A bench-top laboratory cabinet has an upright at each rear corner. It carries the top of the frame and gives the rear panels something to screw to. Heights are from its lower end.

- Below: a 20 mm square welded steel tube, top face at 0. Above: another, underside at 587.8 mm.
- A cross rail, 20 mm square, is welded to the inboard face, centred at 439.8 mm.
- A side panel is welded to the outboard face. A tray passes 23 mm inboard of that panel.
- Rear panels lie on the back face. Their M4 screws come in on its centre line at 168.8, 363.8, 553.8 and 579.8 mm, and are undone for service.
- Load: 400 N downwards at most, when someone pushes backwards on the cabinet's top.
- Damp air with some acid fumes.
- 400 a year.

Even with 400 N on it, strength doesn't size this post. The neighbours do: they are 20 mm square, and the tray leaves 23 mm. I take 20 × 20 mm tube with a 1 mm wall, so all faces come flush for welding and 3 mm stays free beside the tray. The 67 mm² left beside a screw hole carry the load at 6 MPa.

It is mild steel S235, sawn square to 587.8 mm, and welded and powder-coated with the frame.

The screws need thread, and a 1 mm wall holds barely one and a half turns of M4. So I drill four 6 mm holes for M4 rivet nuts, through the rear wall only. The front wall stays whole. The top two holes are 26 mm apart, which leaves 20 mm of metal between them.

CAD program (CadQuery, mm):

```python
"""Rear post."""

import cadquery as cq

SKIN = 1
FOOT_H = 15
TOP_Z = 645
TUBE, TUBE_WALL, TUBE_R = 20, 1, 2
FLOOR_T = 1.2
FLOOR_Z = FOOT_H + FLOOR_T
ARM_Z = TOP_Z - SKIN - TUBE
POST_L = ARM_Z - FLOOR_Z - TUBE
RIVET_NUT = {4: (6, 10), 8: (11, 15)}  # hole and length
COVER_SCREW_Z = (205, 400, 590)
DECK_SCREW_Z = ARM_Z - 8


def holes(plane, d, spots, depth):
    return cq.Workplane(plane).pushPoints(spots).circle(d / 2).extrude(depth)


def rounded_bar(size, r, length):
    return cq.Workplane("XY").rect(size, size).extrude(length).edges("|Z").fillet(r)


def tube(size, length, wall=TUBE_WALL, r=TUBE_R):
    return rounded_bar(size, r, length).cut(rounded_bar(size - 2 * wall, r - wall, length))


result = tube(TUBE, POST_L).cut(
    holes("XZ", RIVET_NUT[4][0], [(0, z - FLOOR_Z - TUBE) for z in (*COVER_SCREW_Z, DECK_SCREW_Z)], -TUBE)
)
```
